- The part the hand holds on the crank of a bench coil winder. It must spin freely while the crank turns at about 100 r/min.
- It runs on a fixed steel pin, measured from the crank arm's face: 9 mm diameter up to 37.5 mm, 10 mm diameter from 38.5 to 43.5 mm, then a 12 mm head that keeps the grip on.
- The pin is put through the grip and then screwed into the arm.
- At its lowest the pin's axis passes 46.4 mm above the bench, and the fingers need to fit between.
- Loads: normally about 22 N, at worst 150 N anywhere along the grip.
- No lubrication; damp air and sweaty hands.
- Moulds open in two halves, without side slides.
- 5,000 a year.

A hand grip that runs dry on steel and is often damp suits moulded bakelite: it is hard, does not rust and needs no paint. It is pressed in a two-half mould.

The outside grows from 12.5 mm at the arm to 17.5 mm near the free end, so the hand does not slide off. The mould parts at that widest ring. At 17.5 mm the grip passes about 38 mm above the bench, enough for fingers.

The bore widens towards the free end as well, so its core draws straight out. Only the last 5.5 mm at each end fits the pin closely, with 0.15 to 0.34 mm of play on diameter. Two short bearings far apart keep the grip steady. If one took the whole 150 N, it would see about 150 / (5 × 10) = 3 MPa.

The grip is 43 mm long on a 43.5 mm pin, which leaves 0.5 mm to spin. Its end face, 13.6 mm across, reaches past the edge of the pin's head.

CAD program (build123d, mm):

```python
"""Grip."""

from build123d import *

GRIP_L, GRIP_D, GRIP_NECK, GRIP_CROWN = 43, 17.5, 12.5, 40.5
GRIP_PIN_D = (9, 10)
GRIP_HEAD = 12


def outline(*corners):
    """A polygon; a corner (x, y, r) is rounded."""
    with BuildSketch() as sketch:
        Polygon(*[c[:2] for c in corners], align=None)
        for x, y, r in (c for c in corners if len(c) == 3):
            fillet(sketch.vertices().sort_by_distance((x, y, 0))[0], r)
    return sketch.sketch


def turned(*corners):
    """An outline of (radius, z) revolved about z."""
    with BuildPart() as part:
        with BuildSketch(Plane.XZ):
            add(outline(*corners))
        revolve(axis=Axis.Z)
    return part.part


neck, mouth = (d / 2 + 0.12 for d in GRIP_PIN_D)

result = turned((neck, 0), (GRIP_NECK / 2, 0, 0.5), (GRIP_D / 2, GRIP_CROWN), (GRIP_HEAD / 2 + 0.8, GRIP_L), (mouth, GRIP_L), (mouth - 0.05, GRIP_L - 5.5), (neck + 0.05, 5.5))
```
